- Carries the spinning half of a drone's outrunner motor and centres its propeller.
- Datum: lower face of the lower bearing, z up.
- Two bearings, 10 mm bore and 6 mm wide, at z 0 to 6 and 22 to 28 mm, with a loose spacer between their inner rings. An M6 screw with a 12 mm washer draws the rings together from below.
- Motor bell: 12.5 mm bore, z 31 to 36 mm. It must run true and can't slip upward.
- Propeller hub: 15 mm bore, z 36 to 42 mm. It is bolted to the bell, so drive torque bypasses the shaft.
- A link bridges the propeller, underside at z 54.7 mm; it mustn't be touched.
- Lift: 118 N, arriving through the bell. Speed: 6,500 rpm.
- Damp, chemical mist.
- 1,800 a year.

Its diameters must share one axis and resist chemicals, so the shaft is turned from free-cutting stainless 303.

From below, a 10 mm journal carries both bearings up to a shoulder at z 28 mm. The shaft starts at z 0.3 mm, inside the lower ring, so the screw's washer clamps the rings and doesn't bottom on the shaft. The M6 thread is 12 mm deep.

Next comes a land of 12.54 mm, a 0.04 mm press in the bell. Lift doesn't rely on that press: a 14.94 mm head sits on top of the bell and is pushed up by it. The bell therefore goes on from below, before the bearings. The same head centres the hub with 0.06 mm of play and ends 0.5 mm under its top.

Lift gives only 118 N / 50 mm² = 2.4 MPa at the tapped end. An 8 mm post continues to 0.3 mm below the link.

The model, in FreeCAD:

```python
"""Motor shaft. The lower face of the lower bearing, z 0 in the brief, lies at z = 9 here."""

import FreeCAD as App
import Part
from FreeCAD import Vector

BEARING_W = 6
SHAFT_D = 10
BEARING_Z = (9, 31)
BELL_TOP = 45
SEAT_D, HEAD_D, POST_D = 12.5, 15, 8
WAVE_SPRING = (12, 9, 1.5)  # outside, bore and fitted height of the spring that sets each blade's friction
HUB_T = 6
WASHER_T = 1.6
ROOT_T = 8
HUB_TOP = BELL_TOP + HUB_T
BLADE_Z = HUB_TOP + WAVE_SPRING[2] + WASHER_T + ROOT_T / 2
LINK_Z = BLADE_Z + ROOT_T / 2 + WASHER_T

SHAFT_SHOULDER = BEARING_Z[1] + BEARING_W
SHAFT_END, SHAFT_TOP = BEARING_Z[0] + 0.3, LINK_Z - 0.3
SHAFT_TAP = 12
BELL_PRESS, HUB_PILOT = SEAT_D + 0.04, HEAD_D - 0.06
SHAFT_PROFILE = [(SHAFT_D / 2 - 0.4, SHAFT_END), (SHAFT_D / 2, SHAFT_END + 0.4), (SHAFT_D / 2, SHAFT_SHOULDER), (BELL_PRESS / 2 - 0.3, SHAFT_SHOULDER), (BELL_PRESS / 2, SHAFT_SHOULDER + 0.8), (BELL_PRESS / 2, BELL_TOP),
                 (HUB_PILOT / 2, BELL_TOP), (HUB_PILOT / 2, HUB_TOP - 1), (HUB_PILOT / 2 - 0.5, HUB_TOP - 0.5), (POST_D / 2, HUB_TOP - 0.5), (POST_D / 2, SHAFT_TOP - 0.4), (POST_D / 2 - 0.4, SHAFT_TOP)]

tapped = SHAFT_END + SHAFT_TAP
points = [*SHAFT_PROFILE, (0, SHAFT_TOP), (0, tapped + 5), (2.5, tapped + 3.5), (2.5, tapped), (3, tapped), (3, SHAFT_END)]
profile = Part.Face(Part.makePolygon([Vector(r, 0, z) for r, z in points + points[:1]]))

result = profile.revolve(Vector(0, 0, 0), Vector(0, 0, 1), 360)
Part.show(result)
```
